Visitors face this panel, which hides the steel frame of a display stand and should reflect the hall and the light strips stuck to its front. Measured from the floor and the stand's centre line, it rests against two uprights 30 mm wide whose outer faces are 820 mm apart and whose capped tops are at 1,470 mm; the base plate they are welded to is 6 mm thick and runs on under the panel. The strips are 12 mm wide and go down both sides and along the foot, and their 4 mm supply cable comes through from behind at 60 mm right of centre and 19 mm up; two panels are needed a year.

The panel has to reflect, be light enough to hang on the uprights, and not splinter when a visitor bumps it. Mirror acrylic does that without glass. At 3 mm thick it weighs about 0.82 × 1.458 × 3 × 1.19 = 4.3 kg, which adhesive tape along two uprights can hold, so no screw heads show.

It is 820 mm wide, flush with the uprights' outer faces, and runs from 12 to 1,470 mm above the floor. The bottom edge clears the base plate by 6 mm, which leaves room for the weld at the uprights' feet.

The only hole is 5 mm, for the 4 mm cable. It lies behind the foot strip, which covers it. The corners have a 3 mm radius. A laser cuts the outline and the hole in one go.

The model, in FreeCAD:

```python
"""Front panel, drawn lying flat: x to the visitors' right from the stand's centre line, y up from the floor, z from the uprights toward the visitors."""

import FreeCAD as App
import Part
from FreeCAD import Vector

WIRE_HOLE = 5
PANEL_W = 820
PANEL_Z = 12
PANEL_H = 1470
PANEL_T = 3
EDGE_STRIP = (12, 4)
STRIP_FEED_X = 60

panel = Part.makeBox(PANEL_W, PANEL_H - PANEL_Z, PANEL_T, Vector(-PANEL_W / 2, PANEL_Z, 0))
corners = [e for e in panel.Edges if abs(e.CenterOfMass.z - PANEL_T / 2) < 0.01]
panel = panel.makeFillet(3, corners)
panel = panel.cut(
    Part.makeCylinder(
        WIRE_HOLE / 2, PANEL_T + 2, Vector(STRIP_FEED_X, PANEL_Z + EDGE_STRIP[0] / 2 + 1, -1)
    )
)

result = panel
Part.show(result)
```
